Design the rear wall of a sheet-steel motor cover, 200 a year, for a machine in a welding shop. Measure from the motor's axis where it crosses the machine's end face. The motor reaches 270 mm out from that face. Its cables climb from a clamp 218 mm below the axis, which stands 44 mm out, to plugs that end 58 mm below the axis and up to 254 mm out. Lower down, the cables stay close to the face.

The wall closes a 2 mm shell that is a 288 mm circle round the axis; from 90 mm below, its flanks spread to 382 mm wide at 400 mm below and drop straight to a hem at 469. The shell's end edges will be cut to suit this wall and welded to it. Nothing may stand more than 310 mm out.

Only the motor needs the full depth. A wall straight down at that depth would enclose empty space to the floor, so I bend it twice. The upper part stands 286 mm out, which leaves 14 mm behind the motor, and runs to 123 mm below the axis. There it slopes in at 45° and drops straight from 335 mm below, 74 mm out. The cables climb inside the slope, and the clamp has room to spare.

It is 2 mm DC01 like the shell, so the corner weld joins equal thicknesses. Laser and brake make it with no tooling of its own. The side edges follow the shell's outer outline, so the wall lies on the shell's end and the dressed seam comes out flush. Inside bend radii are 3 mm, and cut edges are broken by 0.2 mm. It is powder-coated after welding.

The part in CadQuery (millimetres):

```python
"""Cover back. Z counts from the floor, with the motor's axis at 500; the machine's end face lies at Y = -428, and outward is -Y."""

from math import radians, sqrt, tan
import cadquery as cq

AXIS_Z = 500
PLINTH_W = 382
HOUSING_D = 288
FLANK_FOOT, FLANK_DROP = 100, 90  # the flanks start at this height, and meet the circle so far below the axis
COVER_T, COVER_END, COVER_HEM_Z = 2, 714, 31
COVER_EDGE = 0.2  # its cut edges are brushed off by so much
COVER_BACK, COVER_BACK_H, COVER_BEND_R = 502, 165, 3  # from here its back slopes at 45 degrees
HOUSING_R = HOUSING_D / 2
FLANK_TOP = (sqrt(HOUSING_R**2 - FLANK_DROP**2), AXIS_Z - FLANK_DROP)


def cover_section():
    """The keyhole outline of the motor cover with its bends, a circle on two spreading flanks, as a solid."""
    x = PLINTH_W / 2
    return (
        cq.Workplane("XZ")
        .moveTo(-x, 0)
        .lineTo(x, 0)
        .lineTo(x, FLANK_FOOT)
        .lineTo(*FLANK_TOP)
        .threePointArc((0, AXIS_Z + HOUSING_R), (-FLANK_TOP[0], FLANK_TOP[1]))
        .lineTo(-x, FLANK_FOOT)
        .close()
        .extrude(COVER_END)
        .edges("|Y").edges(">>Z[1]").fillet(COVER_BEND_R + COVER_T)
        .edges("|Y").edges(">Z").fillet(COVER_BEND_R)
    )


SLOPE_TOP = COVER_BACK_H + COVER_END - COVER_BACK


def cover_side_view(inset):
    """The back of the motor cover seen from the side, its outer (0) or its inner (COVER_T) face; bends are (y, z, radius)."""
    shift = inset * tan(radians(22.5))
    return [
        (-COVER_END + inset, AXIS_Z + HOUSING_D),
        (-COVER_END + inset, SLOPE_TOP + shift, COVER_BEND_R + COVER_T - inset),
        (-COVER_BACK + inset, COVER_BACK_H + shift, COVER_BEND_R + inset),
        (-COVER_BACK + inset, COVER_HEM_Z),
    ]


corners = [*cover_side_view(0), *reversed(cover_side_view(COVER_T))]
sheet = cq.Workplane("YZ").polyline([p[:2] for p in corners]).close().extrude(PLINTH_W, both=True)
for y, z, radius in (p for p in corners if len(p) > 2):
    sheet = sheet.edges("|X").edges(cq.selectors.NearestToPointSelector((0, y, z))).fillet(radius)

part = sheet.intersect(cover_section())

# the edges along which the faces of the bent sheet meet its cut rim
hem = part.edges("|X").edges("<Z").vals()
rim = part.edges("not (|X or |Y)").vals()
result = part.newObject(hem + rim).chamfer(COVER_EDGE)
```
